The iron core of a linear motor is stacked 70 mm deep from these sheets, 28,000 a year. It runs at up to 2.5 m/s over magnets of 12 mm pole pitch, so its flux alternates at 104 Hz. Measured from the core's working face and the middle of its length, twelve ready-wound coils at 14 mm pitch occupy heights 1.5 to 24.5, each 13.8 wide outside with an opening 6.2 wide. The core's back lies 38 up and bolts to the carriage through three steel T-bars at −56, 0 and 56, with heads 14 wide and 4 high whose tops lie 4 below the back, and necks 10 wide. The finished core is potted in resin no longer than 186.

Flux that reverses 208 times a second, twice in each cycle, would heat solid iron, so the core is sheet: M400-50A, 0.5 thick, 140 to a stack. At 28,000 a year a blanking tool pays. The strip carries a bonding varnish, so the stack needs no rivets or welds that would short the sheets.

The twelve teeth are 6 wide and 25 high, with straight open slots of 8. Tooth tips would smooth the thrust, but the coils couldn't then be pushed on ready wound. An unwound tooth 4 wide at each end gives the outer coils' flux a way back, for 176 in all. Twelve slots against fourteen poles keep the magnetic detents small.

The back is 13 high. T-slots with 0.4 of play for the bars leave 4.6 under their heads, more than half a tooth, so the flux isn't choked there. The teeth lie along the rolling direction, and corners have a 0.3 radius for the punch.

The model, in CadQuery:

```python
"""Lamination. Flat as stamped: x rises from the tooth faces to the back, y runs along the travel."""

import cadquery as cq

POLE_PITCH = 12
FORCER_H = 38
SLOTS, POLES = 12, 14
SLOT_PITCH = POLES * POLE_PITCH / SLOTS
TOOTH_W, TOOTH_H, END_TOOTH_W, PUNCH_R = 6, 25, 4, 0.3
CORE_L = SLOTS * SLOT_PITCH + 2 * END_TOOTH_W
LAMINATION_T = 0.5
KEY_W = 14
KEY_NECK = 10
KEY_HEAD = 4
KEY_LIP = 4
KEY_PLAY = 0.4
KEY_Y = (-56, 0, 56)
BOTH = (-1, 1)


def row(pitch, count):
    """Evenly spaced places about zero."""
    return [(k - (count - 1) / 2) * pitch for k in range(count)]


gap = SLOT_PITCH - TOOTH_W
head = KEY_HEAD + KEY_PLAY
lamination = (
    cq.Workplane("XY")
    .moveTo(FORCER_H / 2, 0)
    .rect(FORCER_H, CORE_L)
    .extrude(LAMINATION_T)
    .pushPoints([(0, y) for y in row(SLOT_PITCH, SLOTS - 1)])
    .rect(2 * TOOTH_H, gap)
    .cutBlind(LAMINATION_T)
    .pushPoints([(0, s * (SLOTS * SLOT_PITCH / 2 - gap / 4)) for s in BOTH])
    .rect(2 * TOOTH_H, gap / 2)
    .cutBlind(LAMINATION_T)
    .pushPoints([(FORCER_H - KEY_LIP / 2, y) for y in KEY_Y])
    .rect(KEY_LIP, KEY_NECK + KEY_PLAY)
    .cutBlind(LAMINATION_T)
    .pushPoints([(FORCER_H - KEY_LIP - head / 2, y) for y in KEY_Y])
    .rect(head, KEY_W + 2 * KEY_PLAY)
    .cutBlind(LAMINATION_T)
    .edges("|Z")
    .fillet(PUNCH_R)
)

result = lamination
```
